- 600 a year, for the slewing brake of a demolition crusher.
- Job: holds a stack of disc springs down on a friction pad, and can be taken off to change the pad.
- Datum: a spot-faced seat, 66 mm across, on the bracket's upper side.
- Bracket: an M48 × 2 thread goes 23 mm down from the seat.
- Springs: 35.5 mm outside, standing on the pad 25 mm below the seat. The stack is 74.8 mm long when free and must be held at 69.5 mm, where it presses with 12.7 kN.
- Surroundings: outdoors, wet and dusty. Nothing limits the height above the seat.

The spring's fitted length settles the inside. The stack starts 25 mm below the seat, so the cap's roof must be 69.5 − 25 = 44.5 mm above it. With the cap 54 mm high, the roof is 9.5 mm thick. Screwed down to its shoulder, the cap sets the force with no measuring.

I saw it from C45 hexagon bar, 55 mm across flats, so the spanner faces need no milling. It is then turned, threaded and zinc plated. The bore is 36 mm, which guides the 35.5 mm discs.

The threaded end is 20 mm long. The springs need only 5.3 mm of squeeze, so about 14 mm of thread is already engaged when they start to push. The weakest ring is the thread relief, 45 mm outside and 36 mm inside: 12,700 N / 573 mm² = 22 MPa.

The part in FreeCAD (millimetres):

```python
"""Brake cap."""

import math
import FreeCAD as App
import Part
from FreeCAD import Vector


def sin(angle):
    return math.sin(math.radians(angle))


def cos(angle):
    return math.cos(math.radians(angle))


def polar(radius, angle):
    return radius * cos(angle), radius * sin(angle)


M48_FINE = (48, 2, 46)
RING_SEAT = 1010
INNER_RING_HEIGHT = 56
BRAKE_D = 36
BRAKE_PAD_LENGTH = 32
BRAKE_CAP_FLATS = 55
BRAKE_CAP_HEIGHT = 54
BRAKE_CAP_THREAD = 20
SPRING_FITTED = 69.5
BASE_TOP = 1123


def turned(profile):
    """A solid of revolution about Z; the profile lists (diameter, z)."""
    points = [Vector(d / 2, 0, z) for d, z in profile]
    face = Part.Face(Part.makePolygon(points + points[:1]))
    return face.revolve(Vector(0, 0, 0), Vector(0, 0, 1), 360)


def hexagon(flats, z):
    points = [Vector(*polar(flats / 2 / cos(30), angle), z) for angle in range(0, 360, 60)]
    return Part.Face(Part.makePolygon(points + points[:1]))


SPRING_FOOT = RING_SEAT + INNER_RING_HEIGHT + BRAKE_PAD_LENGTH
BRAKE_CAP_ROOF = SPRING_FOOT + SPRING_FITTED - BASE_TOP
BRAKE_CAP_RELIEF, BRAKE_CAP_CROWN = (M48_FINE[0] - 3, 0, -5), [(BRAKE_CAP_FLATS - 1, BRAKE_CAP_HEIGHT), (BRAKE_CAP_FLATS + 11, BRAKE_CAP_HEIGHT - 4)]
root, top, bottom = BRAKE_CAP_RELIEF
BRAKE_CAP_OUTSIDE = [
    (M48_FINE[0] - 3, -BRAKE_CAP_THREAD),
    (M48_FINE[0], 1.5 - BRAKE_CAP_THREAD),
    (M48_FINE[0], bottom),
    (root, bottom),
    (root, top),
]

cap = hexagon(BRAKE_CAP_FLATS, -BRAKE_CAP_HEIGHT).extrude(Vector(0, 0, 2 * BRAKE_CAP_HEIGHT))
cap = cap.common(turned([(0, -BRAKE_CAP_THREAD), *BRAKE_CAP_OUTSIDE, (BRAKE_CAP_CROWN[1][0], 0), *BRAKE_CAP_CROWN[::-1], (0, BRAKE_CAP_HEIGHT)]))
cap = cap.cut(Part.makeCylinder(BRAKE_D / 2, BRAKE_CAP_ROOF + BRAKE_CAP_THREAD, Vector(0, 0, -BRAKE_CAP_THREAD)))

result = cap.removeSplitter()
Part.show(result)
```
